The rod links a spring pack to a robot's arm and is always in tension, between 14 and 50 kN, changing with each cycle, about once a minute in three shifts. It slides in two bronze bushes of 45.08 mm bore and through a wiper, whose lip is 43.5 mm wide when free and which it enters inner end first, with its outer part exposed to coolant mist and chips. Take the spring seat's front face as zero. The seat is 38 mm thick with a 30.2 mm bore, and an M30 x 2 lock nut, 25.6 mm high, holds it from behind. At 860 mm the rod enters the arm's eye, which is threaded M30 x 2 to a depth of 43 mm. Both joints must stay tight and square. Yearly need: 1,500.

Repeated tension and a sliding surface in dirt lead to ground 42CrMo4 bar, hard chromed, with both ends turned down and threaded.

The sliding part is 45 mm thick and 860 mm long between two shoulders. The nut clamps the seat against one, and the eye is screwed up to the other, so each joint is preloaded on a square face instead of hanging on loose threads.

With only a 0.5 mm chamfer, the inner shoulder's edge would be 44 mm wide, 0.5 more than the wiper's free lip, and could cut it when the rod is pushed in. So the sliding part begins there with a smooth cone from 42 to 45 mm, at 30 degrees to the axis and 2.6 mm long.

The inner end is 70 mm long: 38 for the seat, 25.6 for the nut and the rest as overhang. It stays plain under most of the seat. The outer end is 40 mm long, 3 short of the eye's thread, so that the shoulder touches first.

Each thread runs out in a 27 mm groove, 5 mm wide. That is the weakest section: the load alone gives 50,000 / (π/4 x 27²) = 87 MPa. To stay tight, each joint needs more preload than the 50 kN it carries, say 80 kN. Even with the whole load on top, that makes 130,000 / (π/4 x 27²) = 227 MPa, of which the load's swing of ±18 kN is at most ±31 MPa, low enough for tempered steel under changing load.

The part in CadQuery (millimetres):

```python
"""Balancer rod."""

import math
import cadquery as cq

LEAD_IN = 0.5
CONE_ANGLE = 30  # the long lead-in through a lip seal (ISO 6194) or into a spline

ROD_D = 45
ROD_THREAD = 30
ROD_THREAD_L = 40
ROD_L = 860  # between its shoulders
BOTTOM = -70
TOP = ROD_L + ROD_THREAD_L
CONE_D = 42  # the wiper's free lip is 43.5
CONE_L = (ROD_D - CONE_D) / 2 / math.tan(math.radians(CONE_ANGLE))
GROOVES = ((27, -35, -30), (27, ROD_L, ROD_L + 5))


def sleeve(bore, d, start, end):
    return cq.Workplane("XY", origin=(0, 0, start)).circle(d / 2).circle(bore / 2).extrude(end - start)


# The (radius, z) outline of the rod, with a lead-in or a cone at each free edge
outline = [
    (0, BOTTOM),
    (ROD_THREAD / 2 - LEAD_IN, BOTTOM),
    (ROD_THREAD / 2, BOTTOM + LEAD_IN),
    (ROD_THREAD / 2, 0),
    (CONE_D / 2, 0),
    (ROD_D / 2, CONE_L),
    (ROD_D / 2, ROD_L - LEAD_IN),
    (ROD_D / 2 - LEAD_IN, ROD_L),
    (ROD_THREAD / 2, ROD_L),
    (ROD_THREAD / 2, TOP - LEAD_IN),
    (ROD_THREAD / 2 - LEAD_IN, TOP),
    (0, TOP),
]

result = cq.Workplane("XZ").polyline(outline).close().revolve(360, (0, 0), (0, 1))
for d, start, end in GROOVES:
    result = result.cut(sleeve(d, d + 6, start, end))
```
